Each slide of a wall-saw machine is driven by a servo through a worm and wheel. This part houses the pair. Datum: the flat joint face of the mounting foot, on the wheel's axis.

- Foot: spigot 71.95 mm across and 3 mm high; M5 screws on a 60 x 68 mm rectangle.
- Wheel: 70 mm across, 21 to 39 mm above the joint. Its shaft ends in a 6003 bearing at 40 to 50 mm.
- Worm: axis 30 mm above the joint and 44.1 mm to the side, 28 mm across its threads. A 6203 bearing sits 68 to 80 mm along, a 6003 at -30 to -40 mm.
- Gearhead: flange face 85 mm along, 62 mm across, M4 screws on a 50 mm circle; its pilot, 39.94 mm across and 5 mm long, reaches in to the 6203.
- Worm thrust: 1.0 kN either way.
- An M5 port for grease or purge air; concrete dust outside. Four a year.

Two crossed bores have to keep the worm 44.1 mm from the wheel's axis, so both are machined in one solid body of 6061-T6, milled and anodised.

The wheel's room is 72 mm in diameter. It clears the wheel by 1 mm all round, and its mouth also centres the case on the foot's spigot. Behind it come the 6003 seat and a closed floor 8 mm thick.

The worm's bore steps down from one end: 40 mm seat, 37 mm, 35 mm seat, then 28 mm right through. The worm goes in from the gearhead's side. The 37 mm step takes its thrust at less than 10 MPa, and the gearhead's pilot takes the other direction. The 28 mm hole lets the far bearing be driven out, and a cap closes it.

Round the worm the body is 60 mm across. That puts the M4 threads midway in a 10 mm wall.

The part in FreeCAD (millimetres):

```python
"""Gear case. The wheel's axis is Z, and the joint face lies at Z = 110, with the case above it; the worm runs along Y, with its gearhead at the +Y end."""

import math
import FreeCAD as App
import Part
from FreeCAD import Vector

X, Y, Z = Vector(1, 0, 0), Vector(0, 1, 0), Vector(0, 0, 1)
SIDES = (-1, 1)
LEAD_IN = 0.5
PRESS = 0.03
BEARING_FIT = 0.012
PITCH = {3: 0.5, 4: 0.7, 5: 0.8, 6: 1, 8: 1.25, 10: 1.5, 12: 1.75}  # ISO 261
TAP_DRILL = {3: 2.5, 4: 3.3, 5: 4.2, 6: 5, 8: 6.8, 10: 8.5, 12: 10.2}
BEARINGS = {"6003": (17, 35, 10), "6203": (17, 40, 12), "6004": (20, 42, 12), "6005": (25, 47, 12), "6010": (50, 80, 16), "61813": (65, 85, 10), "NUP303": (17, 47, 14),
            "32005": (25, 47, 15), "30205": (25, 52, 16.25), "32006": (30, 55, 17), "GE50": (50, 75, 28)}
GRIP = {"32005": 0.04, "32006": 0.04, "6004": 0.025, "30205": PRESS, "NUP303": PRESS, "GE50": PRESS}
SEAT = {name: outside - GRIP.get(name, BEARING_FIT) for name, (_, outside, _) in BEARINGS.items()}
CARRIAGE_W = 136
GEAR_Z = (CARRIAGE_W / 2, 110, 140)
CASE = (78, 90)
CASE_TOP = 85
CASE_SCREWS = (60, 68)
WHEEL_ROOM = 72
FEED_WORM = (2, 24, 32, 36)
FEED_PCD = 50
CASE_CAP = (28, 4)
CASE_PORT_Y = 55
CASE_PORT_SEAT = (12, 1.5)
CASE_WHEEL_BORE = [(WHEEL_ROOM, 40), (SEAT["6003"], 50), (28, 52)]
CASE_WORM_BORE = [(SEAT["6203"], 17), (37, CASE_TOP + 30), (SEAT["6003"], CASE_TOP + 40), (CASE_CAP[0], CASE_TOP + CASE[1] / 2)]


def grid(width, height, z=0, centre=(0, 0)):
    return [Vector(centre[0] + i * width / 2, centre[1] + j * height / 2, z) for i in SIDES for j in SIDES]


def hole(start, way, *steps, point=False, lead=0):
    """A stepped hole from a start along a way, as (diameter, depth); it may end in a drill's point, and start with a lead-in."""
    pieces, top = [], lead
    if lead:
        radius = steps[0][0] / 2
        pieces.append(Part.makeCone(radius + lead, radius, lead, start, way))
    for diameter, depth in steps:
        pieces.append(Part.makeCylinder(diameter / 2, depth - top, start + way * top, way))
        top = depth
    if point:
        diameter = steps[-1][0]
        pieces.append(Part.makeCone(diameter / 2, 0, 0.3 * diameter, start + way * top, way))
    return pieces[0].multiFuse(pieces[1:])


def tapped(start, way, size, depth):
    return hole(start, way, (size, depth), (TAP_DRILL[size], depth + 2 * PITCH[size]), point=True)


def worm_set(worm):
    """Lead angle, lead, wheel's pitch radius and centre distance."""
    module, diameter, count, _ = worm
    angle = math.asin(module / diameter)
    wheel_r = module * count / 2 / math.cos(angle)
    return math.degrees(angle), math.pi * module / math.cos(angle), wheel_r, wheel_r + diameter / 2


FEED_CENTRES = worm_set(FEED_WORM)[3]
CASE_PORT = Vector(GEAR_Z[1] - GEAR_Z[2] - FEED_CENTRES, CASE_PORT_Y, GEAR_Z[2])

(_, low, axis), (width, length) = GEAR_Z, CASE
mouth = Vector(-FEED_CENTRES, CASE_TOP, axis)

block = Part.makeBox(width / 2 + FEED_CENTRES, length, 2 * (axis - low), Vector(-FEED_CENTRES, -length / 2, low))
rod = Part.makeCylinder(axis - low, length / 2 + CASE_TOP, Vector(-FEED_CENTRES, -length / 2, axis), Y)
part = block.fuse(rod).removeSplitter()

tools = [hole(Vector(0, 0, low), Z, *CASE_WHEEL_BORE, lead=LEAD_IN),
         hole(mouth, -Y, *CASE_WORM_BORE, lead=LEAD_IN)]
tools += [tapped(spot, Z, 5, 9.5) for spot in grid(*CASE_SCREWS, low)]
tools += [tapped(mouth + way * (FEED_PCD / 2), -Y, 4, 11.5) for way in (X, Z, -X, -Z)]

# The port's tool starts clear of the round wall
clear = 1
seat_d, seat_depth = CASE_PORT_SEAT
tools.append(hole(CASE_PORT - X * clear, X, (seat_d, seat_depth + clear), (5, axis - low + clear)))

for tool in tools:
    part = part.cut(tool)

result = part
Part.show(result)
```
